Two parallel beams on a truck lift one end of a heavy pallet. Design one of them. Positions along it are from its middle; depths are from its top face.

- It is welded to cross members 913 mm either side of the middle, which stand on hydraulic cylinders.
- The pallet's 90 mm wide beams may bear only at 1,425 mm either side of the middle, with 24.5 kN at each.
- When lowered, it must clear wheels whose tops are 105 mm down.
- Sideways, 125 mm is free.
- A 4.8 mm cover plate lies on top, held at 480 and 1,360 mm either side of the middle, and must be removable.
- The ends may sink by 10 mm at most.

The load hangs outside the supports, so the whole span between the cylinders bends equally, with 24.5 kN × 512 mm = 12.5 kN·m.

The wheels limit the depth to 105 mm, and I take 100. A 100 × 100 × 10 hollow section has a modulus of about 86,600 mm³, which gives 145 MPa in S355. Stiffness is the tighter limit. The loaded points sink by 7.7 mm, most of it because the span between the cylinders arches. The same section with a 6 mm wall would sink by more than 10.

The beam is sawn to 2,940 mm, so the outer pallet beams bear on it over their full width. Four M6 threads go straight into the 10 mm top wall for the cover plate, which needs no nuts inside a closed tube. The inner two lie in the span that bends most, and raise the stress in the section left there to about 152 MPa, which S355 still takes easily. Right at the holes' edges it peaks at about three times the plain 145 MPa, some 435 MPa. A little local yielding evens that out under a steady load, but many full lifts could start a crack there, so these two holes must be looked at whenever the truck is inspected, with the cover plate off.

CAD program (CadQuery, mm):

```python
"""Runner, along y from its middle; z = 0 is its underside, and the top face lies at z = 100."""

import cadquery as cq

RUNNER = 100
RUNNER_WALL = 10
RUNNER_L = 2940
TOP_SCREW_YS = (-1360, -480, 480, 1360)
SCREW_D = 6

inner = RUNNER - 2 * RUNNER_WALL

bore = (
    cq.Workplane("XY")
    .box(inner, RUNNER_L, inner)
    .edges("|Y")
    .fillet(RUNNER_WALL)
    .translate((0, 0, RUNNER / 2))
)

# Holes in the open part, from the top face
screw_holes = (
    cq.Workplane("XY", origin=(0, 0, RUNNER))
    .pushPoints([(0, y) for y in TOP_SCREW_YS])
    .circle(SCREW_D / 2)
    .extrude(-RUNNER_WALL)
)

result = (
    cq.Workplane("XY")
    .box(RUNNER, RUNNER_L, RUNNER)
    .edges("|Y")
    .fillet(2 * RUNNER_WALL)
    .translate((0, 0, RUNNER / 2))
    .cut(bore)
    .cut(screw_holes)
)
```
